This part takes the turn of a hanging knob up through a hollow post to the microscope's cross slide. Datum: the post's top face. The brass post is 30.3 mm long with a 5 mm reamed bore. Above it is a pocket 11 mm across and 4.2 mm high.

The aluminium slide has rack teeth of module 0.5, 20 degrees, with their pitch line 4.5 mm from the post's axis and full height from 0.2 to 2.8 mm above the datum. It travels 60 mm. Below the post come a wave washer in a 0.6 mm gap, then the knob: hub 5 mm high, 5 mm bore, flats 4.15 mm apart. An M4 lock nut, 5 mm high, must be able to draw the knob up to set the drag. Worst torque is 0.3 N m. 20,000 a year.

A pitch radius of 4.5 mm at module 0.5 means 18 teeth, so the 60 mm take a little over two turns. The 0.3 N m becomes 67 N on 2.6 mm of full tooth, about 170 MPa. I therefore make gear and shaft in one piece from free-cutting steel, turned, hobbed and blackened.

The gear is 3.7 mm high: it covers the slide's teeth and leaves 0.5 mm under the pocket's roof. Its lower face rests on the post and takes the washer's pull. The shaft is 4.95 mm, smaller than the tooth roots, so the hob runs out freely.

The flats are 4.1 mm apart, a sliding fit in the knob. They begin 0.4 mm above the knob's normal place, and the thick part of the shaft stops 1.5 mm short of the hub's lower face. So the nut bears on the knob and not on a shoulder, and can squeeze the washer. The 4 mm end passes 0.7 mm beyond the nut.

The part in CadQuery (millimetres):

```python
"""Cross pinion. Origin: the post's top face, on its axis; z runs down through the post to the knob, so the gear is at negative z."""

from math import acos, cos, degrees, pi, radians, sin, tan
import cadquery as cq

PLAY = 0.05
WAVE_GAP = 0.6
MODULE = 0.5
TEETH = 18
BACKLASH = 0.025
PITCH = pi * MODULE
POST_TOP = 6.8
POST_END = -23.5


def polar(r, angle):
    return r * cos(radians(angle)), r * sin(radians(angle))


def gear(teeth):
    """Section of an involute gear, 20 degrees, with a tooth on +x."""
    r = MODULE * teeth / 2
    base, root, tip = r * cos(radians(20)), r - 1.25 * MODULE, r + MODULE - PLAY / 2
    involute = lambda radius: tan(a := acos(min(1, base / radius))) - a
    half = lambda radius: degrees((PITCH / 2 - BACKLASH) / (2 * r) + involute(r) - involute(radius))
    foot = max(base, root)
    face = cq.Workplane("XY").moveTo(*polar(root, -half(root)))
    for a in (360 * k / teeth for k in range(teeth)):
        if root < base:
            face = face.lineTo(*polar(base, a - half(base)))
        face = (
            face.threePointArc(polar(r, a - half(r)), polar(tip, a - half(tip)))
            .threePointArc(polar(tip, a), polar(tip, a + half(tip)))
            .threePointArc(polar(r, a + half(r)), polar(foot, a + half(foot)))
        )
        if root < base:
            face = face.lineTo(*polar(root, a + half(root)))
        face = face.threePointArc(polar(root, a + 180 / teeth), polar(root, a + 360 / teeth - half(root)))
    return face.close()


SMALL_HUB = 5
SMALL_FLATS = 4.1
STUB_L = 10.7
STUB_FLAT = -0.4


def knob_stub(z):
    """The end of a shaft, from z towards greater z: the knob slides onto its flats, and a lock nut draws it against a wave washer to set the drag."""
    return [((5 - PLAY) / 2, z + SMALL_HUB - 1.5), (2, z + SMALL_HUB - 1.5), (2, z + STUB_L), (0, z + STUB_L)]


CROSS_SHAFT = POST_TOP - POST_END + WAVE_GAP

shaft = (
    cq.Workplane("XZ")
    .polyline([(0, -2), ((5 - PLAY) / 2, -2), *knob_stub(CROSS_SHAFT)])
    .close()
    .revolve(360, (0, 0, 0), (0, 1, 0))
    .faces(">Z")
    .edges()
    .chamfer(0.4)
)

flats = (
    cq.Workplane("XY", origin=(0, 0, CROSS_SHAFT + STUB_FLAT))
    .pushPoints([(-SMALL_FLATS / 2 - 5, 0), (SMALL_FLATS / 2 + 5, 0)])
    .rect(10, 20)
    .extrude(20)
)

result = shaft.union(gear(TEETH).extrude(-3.7)).cut(flats)
```
